- Inner half of the folding joint in a drone's rotor arm. Datum: arm axis x, outward; joint plane x = 0; z up.
- Inboard: a carbon tube, 50 mm outside and 45 inside, ending at x = -20. It has 6.2 mm holes, top and bottom, at x = -42.
- Outer half: swings 138° on an upright 12 mm pin at x = 0, y = 45. Its barrel with bushes is 52 mm high; pin head and nut seat 77 mm apart. Folded, its stop touches this part at x = -13, y = 30.6.
- Latch lever: turns on 8 mm dowels at x = -25, y = -47; its cheeks stand about 38 mm apart. Between them a draw bolt, 9 mm thick at its eye, pulls 3 kN.
- A 21 mm cable bundle passes along the axis, in a liner 41.8 mm outside.
- Bending from rotor lift: 300 N m in hover, 600 N m at peak.
- Outdoors, among farm chemicals; 40,000 a year.

Bending of 600 N m has to cross a joint that opens by hand, so I give it a broad end face, 80 mm high, and let that face, not the pin, take the compression.

The part is forged in 6061-T6 along the arm, which forms sleeve, ears and lugs in one blank. The joint face is forged 1 mm proud and milled first. It then serves as the datum for the pin bore, because the face stops the arm close beside the pin and any error there grows toward the rotor.

The ears are 12.4 mm thick at the pin, with a 52.2 mm slot for the barrel. Two lugs, 37 mm over their outer faces, carry the lever and leave the draw bolt a way between them.

The tube is bonded 80 mm deep in a 50.2 mm bore. Two M6 × 12 screws clock it and end flush with its inside, so nothing touches the cables. A 42 mm bore takes the liner.

The part in build123d (millimetres):

```python
"""Hinge fork."""

import math
from collections import namedtuple
from build123d import *

Hole = namedtuple("Hole", "at along d depth thread reamed", defaults=(0, False))  # thread: how deep it is tapped
PITCH = {3: 0.5, 4: 0.7, 5: 0.8, 6: 1, 8: 1.25, 10: 1.5, 12: 1.5, 16: 1.5, 33: 1.5}
SIDES = (1, -1)
ALONG = Plane.YZ  # features that run along x


def tan(degrees):
    return math.tan(math.radians(degrees))


ARM_D = 50
BOND_BORE = ARM_D + 0.2  # room for the epoxy
PIN_Y = 45
PIN_D = 12
FORK_ROWS = [(0, 62, 80, 16), (-42, 59, 78, 27), (-88, 56, 57, 27.5), (-100, 55.2, 56, 27.3)]  # x, width, height, corner
FORK_GAP = 52.2
FORK_SEAT_Z = 38.5
JOINT_STOCK = 1  # forged onto both joint faces and milled off: they stop the arm close beside its pin
TUBE_STOP = 20
CABLE_BORE = 42
FORK_BOLT_X, FORK_BOLT_Z, FORK_BOLT_WELL = -42, 34.5, 11
LEVER_PIVOT = (-25, -47)
LUG_Z = 18.5
LEVER_BACK = -58
DOWEL_SEAT = 8.03
EAR_ROOT_Y = 31.5
LUG_ROOT_Y = -35
PIN_SEAT_D = 22


def outline(points):
    """A closed sketch through (x, y) or (x, y, corner radius)."""
    face = Face(Wire.make_polygon([p[:2] for p in points]))
    for x, y, *radius in points:
        if radius:
            face = face.fillet_2d(radius[0], [min(face.vertices(), key=lambda v: math.hypot(v.X - x, v.Y - y))])
    return face if face.normal_at().Z > 0 else -face


def rounded(width, height, radius, at=(0, 0)):
    face = Face.make_rect(width, height, Plane((*at, 0)))
    return face.fillet_2d(radius, face.vertices())


def feature(solid, at, on, mode):
    """Adds or cuts the solid at one spot of a plane, or at each of a list."""
    add([solid.moved(on.location * Pos(*spot)) for spot in (at if isinstance(at, list) else [at])], mode=mode)


def pad(sketch, start, end, draft=0, on=Plane.XY, mode=Mode.ADD, at=(0, 0)):
    """Extrudes the sketch from start to end, narrowing by the draft."""
    rise = (0, 0, abs(end - start))
    solid = Solid.extrude_taper(sketch.face(), rise, draft) if draft else Solid.extrude(sketch.face(), rise)
    feature(Pos(0, 0, start) * (solid if end > start else solid.mirror(Plane.XY)), at, on, mode)


def revolved(profile):
    return Solid.revolve(Plane.XZ * outline(profile), 360, Axis.Z)


def turned(profile, at=(0, 0), on=Plane.XY, mode=Mode.ADD):
    """Revolves a profile of (radius, height)."""
    feature(revolved(profile), at, on, mode)


def post(d, start, end, draft=0, at=(0, 0), on=Plane.XY, mode=Mode.ADD):
    """A round boss or hole, d across at its start."""
    turned([(0, start), (d / 2, start), (d / 2 - abs(end - start) * tan(draft), end), (0, end)], at, on, mode)


def block(x, y, z, mode=Mode.ADD):
    """A box between two values of each of x, y and z."""
    with Locations((min(x), min(y), min(z))):
        Box(*(max(v) - min(v) for v in (x, y, z)), align=Align.MIN, mode=mode)


def drill(holes):
    """Drilled, reamed and tapped holes; a thread is plain, at its major diameter."""
    cuts = []
    for hole in holes:
        r = (hole.d - PITCH[hole.d] if hole.thread else hole.d) / 2
        mouth = [(hole.d / 2, -1), (hole.d / 2, hole.thread), (r, hole.thread)] if hole.thread else [(r, -1)]
        cuts.append(Plane(hole.at, z_dir=hole.along) * revolved([(0, -1), *mouth, (r, hole.depth), (0, hole.depth + 0.6 * r)]))
    add(cuts, mode=Mode.SUBTRACT)


def tube_screw_hole(x, seat, side):
    wall = seat - ARM_D / 2
    return Hole((x, 0, side * seat), (0, 0, -side), 6, wall + 6, wall + 3.5)


def hinge_sleeve(rows):
    loft([ALONG.offset(x) * rounded(*size) for x, *size in rows], ruled=True)


def hinge_cheek(plan, low, high, reach):
    """An ear with this plan between two heights; it thins toward reach, away from the joint face."""
    with BuildPart() as cheek:
        for x in (reach, -math.copysign(15, reach)):
            pad(rounded(160, high - low, 2, (0, (low + high) / 2)), 0, x, 1.2, ALONG)
        pad(plan, -50, 50, mode=Mode.INTERSECT)
    add(cheek.part)


def hinge_fork_forging():
    x, y = LEVER_PIVOT
    ear = outline([(-46, 12), (0, 8), (0, PIN_Y - 13), (13, PIN_Y - 12.6, 12), (13, PIN_Y + 12.6, 12), (0, PIN_Y + 13), (-10, PIN_Y + 12.6, 12), (-46, 20)])
    lug = outline([(JOINT_STOCK, -20), (x - 5.5, -20), (x - 5.5, y + 5.5), (x - 8, y + 1.5), (x - 8, y - 8, 7), (-4, LEVER_BACK + 0.2), (0, LEVER_BACK),
                   (JOINT_STOCK, LEVER_BACK + 0.1)])
    with BuildPart() as fork:
        hinge_sleeve(FORK_ROWS)
        pad(rounded(*FORK_ROWS[0][1:]), 0, JOINT_STOCK, 3, ALONG)
        for low, high in ((24.8, 39.6), (-39.6, -24.8)):
            hinge_cheek(ear, low, high, -50)
        for low, high in ((6, 19.6), (-19.6, -6)):
            hinge_cheek(lug, low, high, -40)
    return fork.part


with BuildPart() as fork:
    add(hinge_fork_forging())
    block((0, 20), (-70, EAR_ROOT_Y), (-50, 50), Mode.SUBTRACT)  # the joint face
    post(BOND_BORE, -101, -TUBE_STOP, on=ALONG, mode=Mode.SUBTRACT)
    post(CABLE_BORE, -TUBE_STOP, 1, on=ALONG, mode=Mode.SUBTRACT)
    block((-60, 20), (EAR_ROOT_Y, 70), (-FORK_GAP / 2, FORK_GAP / 2), Mode.SUBTRACT)
    post(PIN_D, -50, 50, at=(0, PIN_Y), mode=Mode.SUBTRACT)
    for s in SIDES:
        post(PIN_SEAT_D, s * FORK_SEAT_Z, s * 50, at=(0, PIN_Y), mode=Mode.SUBTRACT)  # seats of the pin's head and nut
        block((-45, 5), (-70, LUG_ROOT_Y), (s * LUG_Z, s * 30), Mode.SUBTRACT)  # faces for the lever's cheeks
        post(FORK_BOLT_WELL, s * FORK_BOLT_Z, s * 50, at=(FORK_BOLT_X, 0), mode=Mode.SUBTRACT)
        drill([tube_screw_hole(FORK_BOLT_X, FORK_BOLT_Z, s)])
    post(DOWEL_SEAT, -30, 30, at=LEVER_PIVOT, mode=Mode.SUBTRACT)

result = fork.part
```
